We need the piece that carries the adjusting screw in the tail of a locking plier's handle, and that guides the toggle link's head in front of it. Take the front end of the thread as datum, on the screw's axis.

The screw is M8 × 1.25 and pushes rearward with 3.9 kN. The handle is a 1.5 mm channel of C45 with an inside radius of 5.5 mm; it is hardened after this piece is fixed in it, and ends 9 mm behind the datum.

The link is 5 mm thick. Its head, 9.6 mm high, slides from 5 to 24.3 mm in front of the datum, and bears on a flat in the handle's back, 4.8 mm from the axis. The link slopes away through the open underside. A 3 mm cross pin, 8 mm long, sits in the head; it must stop the head from falling out when the open handles are pulled apart. 50,000 a year.

One round piece does both jobs: a thread behind, a slit tube in front. It is 11 mm across, to fill the channel.

The thread is 11 mm long, more than one screw diameter, for the 3.9 kN. It is tapped after welding, so that heat and spatter cannot spoil it.

The tube runs 28 mm forward, past the pin's foremost position. A 5.4 mm slit through top and bottom leaves the link 0.2 mm on each side. Below, it lets the link out; above, it lets the head reach the flat in the handle. The 9.4 mm bore clears the ends of the 8 mm pin, but the pin is wider than the slit, so the head stays in.

That leaves prongs only 0.8 mm thick, which a pull on the open handles tries to twist. The steel is therefore 23MnB4, which can be welded and still hardens, here to 38 HRC in the handle's own quench. The blank is cold headed and the slit is milled.

The part in CadQuery (millimetres):

```python
"""Bush."""

import cadquery as cq

SHEET = 1.5  # thickness of the handle's channel
TUBE = 7  # half the width of the fixed handle at the screw
SCREW_D = 8
BUSH_D = 2 * (TUBE - SHEET)
BUSH_LENGTH = 11
GUIDE_LENGTH, GUIDE_BORE, GUIDE_SLIT, SLIT_R = 28, 9.4, 5.4, 2.5  # the slit and the flat in the handle's back guide the head; the bore clears the ends of the longest pin (8.25)

bush = (
    cq.Workplane("XY", origin=(0, 0, -GUIDE_LENGTH))
    .circle(BUSH_D / 2)
    .extrude(GUIDE_LENGTH + BUSH_LENGTH)
    .faces(">Z").edges().fillet(0.4)
    .faces("<Z").workplane()
    .hole(SCREW_D)
    .faces("<Z").workplane(origin=(0, 0, -GUIDE_LENGTH))
    .hole(GUIDE_BORE, GUIDE_LENGTH)
    .faces("<Z").edges().fillet(0.3)
)

slit = (
    cq.Workplane("XY", origin=(0, 0, -GUIDE_LENGTH))
    .box(GUIDE_SLIT, 2 * BUSH_D, 2 * GUIDE_LENGTH)
    .edges("|Y").fillet(SLIT_R)
)

result = bush.cut(slit)
```
